- Half of a clamp round a robot's tool flange. It carries a tube that holds the tool's hoses clear.
- Datum: the flange's axis and its front face.
- Flange rim: 180 mm in diameter, free from 0 to 24 mm behind the face. The tool covers the face itself.
- Tube: 31.75 outside, starting 106 mm from the axis, square to the split and rising 8.5° toward the tool. A snagged hose pulls with 200 N at its far end, 359 mm from the axis.
- Lugs: a block at each end of the half, with its inner face 108 mm from the axis, from 1.5 to 23.5 mm off the split plane. Each takes an M6 screw, 116 mm from the axis, that pulls with 9 kN.
- The flange must not be drilled.
- Needed: 400 a year.

Friction alone must hold the clamp. Two screws of 9 kN press the halves on with 2π × 9 = 57 kN. At a friction of 0.15 that resists 0.76 kNm, against 200 N × 0.359 m = 72 Nm.

The half is laser-cut from 12.7 mm plate, which fits the 24 mm rim with room to spare. Its bore is 179.96 and its outside 216, so the band is 18 wide. The screws pull 17 mm outside the band's middle: 153 Nm on 686 mm³, plus the direct pull, makes about 260 MPa. S235 would yield, so it is S355. Midway, the tube's slot leaves only 14 mm of the band. The flange takes up the screws' bending within √(4 × 17 × 99) = 82 mm of the lugs, and the slot begins some 115 mm from them, so little more than the direct pull of 51 MPa is left there.

Flats at 108 mm take the lugs. Midway between its ends, the plate grows into a fork with two 11.75 mm prongs. The tube lies between them and is welded along both sides. At the fork's root the snagged hose gives 51 Nm, or 81 MPa. The slot is 32.25 mm wide, 0.5 more than the tube: if it were just as wide, a slot cut slightly narrow or a tube slightly thick wouldn't go together. The welds bridge the 0.25 mm on each side. The piece is zinc-plated after welding.

CAD program (CadQuery, mm):

```python
"""Hose ring. z runs along the flange's axis toward the tool; the flange's front face lies at z = 230."""

import cadquery as cq


def at_z(z):
    return cq.Workplane("XY", origin=(0, 0, z))


RING_Z = 210
RING_T = 12.7
RING_R = 108
RING_GAP = 3
LUG_L = 22
HOSE_ARM_D = 31.75
HOSE_ARM_X = 106
FORK_PLAY = 0.5  # of the tube in its slot, for the tolerances of both; the welds bridge it
SQUEEZE = 0.04  # a slit clamp is drawn so much closer than what it grips
fork = True

half_space = (
    at_z(RING_Z)
    .moveTo((RING_GAP + RING_R) / 2, 0)
    .rect(RING_R, 3 * RING_R)
    .extrude(RING_T)
)
lugs = (
    at_z(RING_Z)
    .moveTo((RING_GAP + LUG_L) / 2, 0)
    .rect(LUG_L, 2 * RING_R)
    .extrude(RING_T)
)
half = at_z(RING_Z).circle(RING_R).extrude(RING_T).intersect(half_space).union(lugs)

if fork:
    fork_plate = (
        at_z(RING_Z)
        .moveTo(RING_R + 8, 0)
        .rect(56, HOSE_ARM_D + 24)
        .extrude(RING_T)
        .edges("|Z")
        .fillet(5)
    )
    slot = (
        at_z(RING_Z)
        .moveTo(HOSE_ARM_X - 2 + 60 / 2, 0)
        .rect(60, HOSE_ARM_D + FORK_PLAY)
        .extrude(RING_T)
    )
    half = half.union(fork_plate).cut(slot)

bore = at_z(RING_Z).circle((180 - SQUEEZE) / 2).extrude(RING_T)
half = half.cut(bore)

result = half
```
